- Carries the rocker's motion through the wall of a sealed 10 A switch, swinging 8° each way.
- Datum: swing axis, at mid-swing; "forward" is out of the wall.
- Cover: slot for an axle, 3.2 high and 14.8 long; 11.1 bore with an 8 × 1.5 O-ring centred 3.7 forward; 8.6 hole in front of it. Prongs shut the slot 0.2 behind a 3 mm axle.
- Rocker: pushes onto an end 11.0 forward and 2.5 up, pointing 36° upward. Its jaws are 4.2 apart and its claws 5.2 apart. Barbs 0.25 high and 2.6 wide lock 4.4 behind that end, 0.7 below its middle.
- Plunger of 3.2 and spring of 3 outside: the spring starts 3.5 forward, and the centre of the plunger's nose rests 17 behind.
- Rocking contact: live; ears 5.8 apart from 13.2 behind.
- Spring 6 to 12 N; 0.08 N m from the finger.
- V-0; 100,000 a year.

A seal round a tilting stem would be squeezed unevenly, so the part has an 11 mm ball centred on the axis. The O-ring meets the same sphere at every angle.

It is V-0 polycarbonate, which also insulates the finger's side from the contact. The mould draws along the 3 × 14.4 mm axle, with one side core for the spring's bore. Tumbling takes the flash off the ball.

In front, a 5.2 × 4.2 mm stem bends by 36° into the peg for the rocker. Notches 0.5 deep take the 0.25 barbs.

Behind, the lever ends 14.5 mm from the axis. It is 6.4 mm in the direction of swing but only 5.4 across, to pass between the ears 5.8 apart. The bore widens from 3.2 to 3.5 mm at its mouth, for draft, which leaves 0.95 of wall at the sides. It starts 3.5 mm in front of the axis, inside the ball, which gives the spring its length.

The model, in FreeCAD:

```python
"""Toggle, at mid-swing. The origin is on the swing axis; +Z is forward, out of the wall, and +Y is up."""

import math

import FreeCAD as App
import Part
from FreeCAD import Vector

PLAY = 0.2
DECK_TILT = 28
SWING = 16
BALL_D, AXLE_D, AXLE_L = 11, 3, 14.4
STEM_W = 5.2
STEM_T = 4.2
STEM_L = 7.6
STEM_R = 1  # inside radius of the bend
PEG_L = 4.2
PEG_EDGE = 0.3
CRANK = DECK_TILT + SWING / 2
PEG = App.Placement(
    Vector(0, 0, STEM_L), App.Rotation(Vector(1, 0, 0), -CRANK)
) * App.Placement(
    Vector(0, 0, PEG_L), App.Rotation()
)  # the stem's end stands square to the rocker
CLAW_W = 2.6
CLAW_L = 5.5
CLAW_AT = -0.7
BARB = 0.25
BARB_AT = 4.4
BARB_BACK = 0.1
LEVER_D = 6.4
LEVER_W = 5.4
LEVER_L = 14.5
PLUNGER_D = 3.2
SPRING_SEAT = 3.5


def nearest(shapes, point):
    return min(shapes, key=lambda s: s.CenterOfMass.distanceToPoint(point))


ball = Part.makeSphere(BALL_D / 2).rotated(Vector(0, 0, 0), Vector(0, 0, 1), 90)
axle = Part.makeCylinder(AXLE_D / 2, AXLE_L, Vector(-AXLE_L / 2, 0, 0), Vector(1, 0, 0))

# the stem, mitred at the bend and then rounded inside and outside
half = STEM_T / 2
miter = half * math.tan(math.radians(CRANK / 2))
inner_end = PEG.multVec(Vector(0, half, 0))
outer_end = PEG.multVec(Vector(0, -half, 0))
profile = Part.makePolygon([
    Vector(0, -half, 0),
    Vector(0, half, 0),
    Vector(0, half, STEM_L - miter),
    inner_end,
    outer_end,
    Vector(0, -half, STEM_L + miter),
    Vector(0, -half, 0),
])
profile.translate(Vector(-STEM_W / 2, 0, 0))
stem = Part.Face(profile).extrude(Vector(STEM_W, 0, 0))
stem = stem.makeFillet(STEM_R, [nearest(stem.Edges, Vector(0, half, STEM_L - miter))])
stem = stem.makeFillet(
    STEM_R + STEM_T, [nearest(stem.Edges, Vector(0, -half, STEM_L + miter))]
)
stem = stem.makeChamfer(PEG_EDGE, nearest(stem.Faces, PEG.Base).Edges)

# notches for the rocker's barbs
side, floor = STEM_W / 2, STEM_W / 2 - 2 * BARB
notch_y = CLAW_AT - CLAW_W / 2 - PLAY
notch = Part.Face(
    Part.makePolygon([
        Vector(side, notch_y, -BARB_AT),
        Vector(floor, notch_y, -BARB_AT - 2 * BARB_BACK),
        Vector(floor, notch_y, -CLAW_L),
        Vector(side, notch_y, -CLAW_L - PLAY),
        Vector(side, notch_y, -BARB_AT),
    ])
).extrude(Vector(0, CLAW_W + 2 * PLAY, 0))
notches = notch.fuse(notch.mirror(Vector(0, 0, 0), Vector(1, 0, 0)))
notches.Placement = PEG
stem = stem.cut(notches)

x, y = LEVER_W / 2, (LEVER_D - LEVER_W) / 2
slot = Part.Wire([
    Part.LineSegment(Vector(x, -y, 0), Vector(x, y, 0)).toShape(),
    Part.Arc(Vector(x, y, 0), Vector(0, LEVER_D / 2, 0), Vector(-x, y, 0)).toShape(),
    Part.LineSegment(Vector(-x, y, 0), Vector(-x, -y, 0)).toShape(),
    Part.Arc(Vector(-x, -y, 0), Vector(0, -LEVER_D / 2, 0), Vector(x, -y, 0)).toShape(),
])
lever = Part.Face(slot).extrude(Vector(0, 0, -LEVER_L))
plunger = Part.makeCone(
    PLUNGER_D / 2 + 0.15,
    PLUNGER_D / 2,
    LEVER_L + SPRING_SEAT,
    Vector(0, 0, -LEVER_L),
)

result = ball.fuse(axle).fuse(stem).fuse(lever).cut(plunger)
Part.show(result)
```
